- Inner front wall of a bench instrument; it braces the frame and carries the door gear.
- Datum: x from the middle, z from the machine's underside.
- Frame: two plate edges at x ±245, M5 threads at z 100, 470, 840; base top at z 45, roof underside at 894.
- Openings: plates 202 x 95 at z 304.5; cables 48 x 176 at (170, 553).
- Front cover, M4 from behind: x ±170, z 130, 390, 800.
- To hold M4 screws from behind: door guides x ±119.5, z 245, 364, 483; door cylinder (±16, 530); spring posts (±32, 800); wiper (0, 170) and (0, 214). From above: top cover at x ±180, 46 mm behind the front face.
- Earth stud, M4: (226, 520).
- Air passes behind 6.5 mm cover slots at x ±210.5 and z 193.5; no finger may.
- Loads: door cylinder 35 N, wiper 71 N, springs 12 N each.
- 150 a year.

One sheet of 2 mm steel, 500 mm wide, does the bracing and the carrying. It is laser-cut, bent once and powder coated. Six M5 screws tie it to both frame plates, so it stops the frame from leaning sideways. The top is bent back 60 mm as a flange, which stiffens the edge and gives the top cover's screws a seat.

Two millimetres holds fewer than three turns of an M4 thread, so fourteen clinch nuts go into 5.4 mm holes. Parts that bring their own thread get plain clearance holes, except the earth stud, which is pressed into a 4 mm hole.

Behind the cover's slots the sheet has single rows of 4.5 mm holes at 6.5 to 7.3 mm pitch: air passes, a finger does not. The rows stop 14 mm below the top, so that the bend does not pull the holes out of shape. The two openings have 8 mm corners. The bend's inner radius is 2 mm, the sheet's own thickness.

The model, in CadQuery:

```python
"""Bulkhead; y = 0 is the front cover's face, 19 mm ahead of the sheet's front face."""

import math
import cadquery as cq

WIDTH = 538
HEIGHT = 915
DEPTH = 630
WALL = 4
FOOT_H = 25
BASE_T = 20
FLOOR = FOOT_H + BASE_T
OPENING, OPENING_R, OPENING_Z = (202, 95), 8, 304.5
VENT_W, VENT_X, VENT_Z, VENT_R, VENT_PITCH, VENT_SILL = 6.5, 210.5, 193.5, 54, 95, 103
VENT_SPANS = [(819, 902), *[(724.5 - k * VENT_PITCH, 813 - k * VENT_PITCH) for k in range(5)], (257, 338)]
VENT_SPANS_RIGHT = [*VENT_SPANS[:2], (675, VENT_SPANS[2][1]), (VENT_SPANS[5][0], 416), VENT_SPANS[6]]
MESH_D = 4.5
MESH_PITCH = 6.5
BOSS_H = 15
POD_AT = (170, 546)
POD_WINDOW = (48, 176)
POD_WINDOW_Y = 7
SHEET = 2
FRAME_T = 10
FRONT = WALL + BOSS_H + SHEET
FRAME_X, FRAME_TOP, MIDDLE = WIDTH / 2 - WALL - BOSS_H, HEIGHT - WALL - BOSS_H - SHEET, DEPTH / 2
FRAME_MID = FRAME_X - FRAME_T / 2
PANEL_BOLTS = (100, 470, 840)
SHELL_BOSSES = [(x, z) for x in (-170, 170) for z in (130, 390, 800)]
TOP_BOSSES = [(x, MIDDLE + v) for x in (-180, 180) for v in (-250, 250)]
TOP_FLANGE = 60
LIFT_Z = 502
GUIDE_SCREW_X = 119.5
GUIDE_Z = (245, 364, 483)
DOOR_SPRING_X = (-32, 32)
ANCHOR_Z = 800
LIFT_SCREWS = [(x, LIFT_Z + 28) for x in (-16, 16)]
SPACER_Z = (170, 214)
FRONT_STUD = (226, 520)
CLEAR = {3: 3.4, 4: 4.5, 5: 5.5}
CLINCH_HOLE = 5.4


def drill(points, d):
    """Pins through the upright sheet, at (x, z) points."""
    return cq.Workplane("XZ", origin=(0, FRONT, 0)).pushPoints(points).circle(d / 2).extrude(SHEET)


def window(size, radius, at):
    """A rounded rectangle through the upright sheet, centred on an (x, z) point."""
    return (
        cq.Workplane("XY", origin=(at[0], FRONT - SHEET / 2, at[1]))
        .box(size[0], SHEET, size[1])
        .edges("|Y")
        .fillet(radius)
    )


def line_points(start, end):
    """Mesh holes along a straight line."""
    (x0, z0), (x1, z1) = start, end
    count = int(math.hypot(x1 - x0, z1 - z0) / MESH_PITCH)
    return [(x0 + (x1 - x0) * k / count, z0 + (z1 - z0) * k / count) for k in range(count + 1)]


def arc_points(center, radius, start, size):
    """Mesh holes along an arc, with its angles in degrees."""
    count = int(radius * math.radians(size) / MESH_PITCH)
    angles = [math.radians(start + size * k / count) for k in range(count + 1)]
    return [(center[0] + radius * math.cos(a), center[1] + radius * math.sin(a)) for a in angles]


def vent_points(inset=0):
    """The mesh holes along the U of vent slots, as (x, z), with each slot shortened at both ends by an inset."""
    half, turn = (VENT_SILL - VENT_W) / 2 - inset, math.degrees(inset / VENT_R)
    points = []
    for x, spans in ((-VENT_X, VENT_SPANS), (VENT_X, VENT_SPANS_RIGHT)):
        for a, b in spans:
            points += line_points((x, a + inset), (x, b - inset))
    for k in (-1, 0, 1):
        points += line_points((k * VENT_SILL - half, VENT_Z), (k * VENT_SILL + half, VENT_Z))
    for s, start in ((-1, 183.5), (1, 270.5)):
        points += arc_points((s * (VENT_X - VENT_R), VENT_Z + VENT_R), VENT_R, start + turn, 86 - 2 * turn)
    return points


PANEL_SCREWS = [(x, z) for x in (-FRAME_MID, FRAME_MID) for z in PANEL_BOLTS]
GUIDE_SCREWS = [(x, z) for x in (-GUIDE_SCREW_X, GUIDE_SCREW_X) for z in GUIDE_Z]
ANCHORS = [(x, ANCHOR_Z) for x in DOOR_SPRING_X]
BULKHEAD_NUTS = GUIDE_SCREWS + LIFT_SCREWS + ANCHORS + [(0, z) for z in SPACER_Z]

mesh = [(x, z) for x, z in vent_points(VENT_W / 2) if z < FRAME_TOP - 12]
face = FRONT - SHEET

# Folded sheet: the upright and its top flange
bulkhead = (
    cq.Workplane("YZ", origin=(-FRAME_X, 0, 0))
    .polyline([
        (face + TOP_FLANGE, FRAME_TOP),
        (face, FRAME_TOP),
        (face, FLOOR),
        (FRONT, FLOOR),
        (FRONT, FRAME_TOP - SHEET),
        (face + TOP_FLANGE, FRAME_TOP - SHEET),
    ])
    .close()
    .extrude(2 * FRAME_X)
)
bulkhead = bulkhead.edges(cq.selectors.NearestToPointSelector((0, FRONT, FRAME_TOP - SHEET))).fillet(SHEET)
bulkhead = bulkhead.edges(cq.selectors.NearestToPointSelector((0, face, FRAME_TOP))).fillet(2 * SHEET)

# Windows and holes in the upright
bulkhead = (
    bulkhead
    .cut(window(OPENING, OPENING_R, (0, OPENING_Z)))
    .cut(window(POD_WINDOW, 8, (POD_AT[0], POD_AT[1] + POD_WINDOW_Y)))
    .cut(drill(mesh, MESH_D))
    .cut(drill(SHELL_BOSSES, CLEAR[4]))
    .cut(drill(PANEL_SCREWS, CLEAR[5]))
    .cut(drill([FRONT_STUD], 4))
    .cut(drill(BULKHEAD_NUTS, CLINCH_HOLE))
)

# Clinch nut holes in the top flange
top_holes = (
    cq.Workplane("XY", origin=(0, 0, FRAME_TOP - SHEET))
    .pushPoints(TOP_BOSSES[::2])
    .circle(CLINCH_HOLE / 2)
    .extrude(SHEET)
)

result = bulkhead.cut(top_holes)
```
